When the lid of a grease tank is off, this piece keeps hands away from the turning paddles. Grease is filled in by hand past it.

Datum: the tank's axis, and the top of a flat bar that crosses the tank.
- Bar: 40 wide, 296 long. Two M6 bolts, 136 either side of the axis, hold bar and guard together.
- Tank: 308 mm bore; its rim is 11.5 above the datum, and the lid closes over it.
- The highest moving part is 126 below the datum.
- ISO 13857 applies: square openings of 12 to 30 mm need 120 mm of distance, and larger ones at least 200.
- Someone may lean on its edge with 200 N.
- Always in contact with grease. Quantity: 300 a year.

Grease should pass easily, so I want the largest openings that the 126 mm distance allows. Squares of 30 are safe at 120.

The guard is a disc of 300, which leaves 4 all round in the tank. It is laser-cut from 5 mm S355 plate, deburred and zinc-plated. The mesh has 5 mm webs and a rim of at least 8. Its corners are rounded 2.5, and slivers at the edge are left solid.

A band 40 wide stays closed over the bar, where openings would be blocked anyway. It carries the two bolt holes of 7.

With 200 N at the edge the plate bends along the bar's side. There the webs and rim add up to about 57 mm: 200 × 126 / (57 × 5² / 6) = 106 MPa, if they share evenly. The webs then give about 1 mm. The band also twists between its two bolts, and a push at one spot bends the mesh more, so this is to be tested against the 6 mm to spare.

The part in CadQuery (millimetres):

```python
"""Tank guard. Bolted down with the fixed bar: the tank can be topped up through it, and it keeps hands from the paddles"""

import cadquery as cq

M6_HOLE = 7  # the coarse clearance, for welded and folded work
LUG_BOLT_R = 136
LUG_BOLTS = [(0, -LUG_BOLT_R), (0, LUG_BOLT_R)]
FIXED_BAR_W = 40
GUARD_D = 300
GUARD_T = 5
GUARD_RIM = 8
GUARD_MESH, GUARD_WEB, GUARD_CELLS = 30, 5, (4, 8)  # ISO 13857: a mesh of 30 stands 120 from what moves

pitch = GUARD_MESH + GUARD_WEB
cells = (
    cq.Workplane("XY")
    .center((FIXED_BAR_W + GUARD_CELLS[0] * pitch - GUARD_WEB) / 2, 0)
    .rarray(pitch, pitch, *GUARD_CELLS)
    .rect(GUARD_MESH, GUARD_MESH)
    .extrude(GUARD_T)
    .mirror("YZ", union=True)
    .intersect(cq.Workplane("XY").circle(GUARD_D / 2 - GUARD_RIM).extrude(GUARD_T))
    .solids()
    .filter(lambda cell: cell.Volume() >= GUARD_MESH**2 / 5 * GUARD_T)
)
mesh = cq.Workplane(obj=cq.Compound.makeCompound(cells.vals())).edges("|Z").fillet(GUARD_T / 2)

guard = (
    cq.Workplane("XY")
    .circle(GUARD_D / 2)
    .pushPoints(LUG_BOLTS)
    .circle(M6_HOLE / 2)
    .extrude(GUARD_T)
    .cut(mesh)
)

result = guard
```
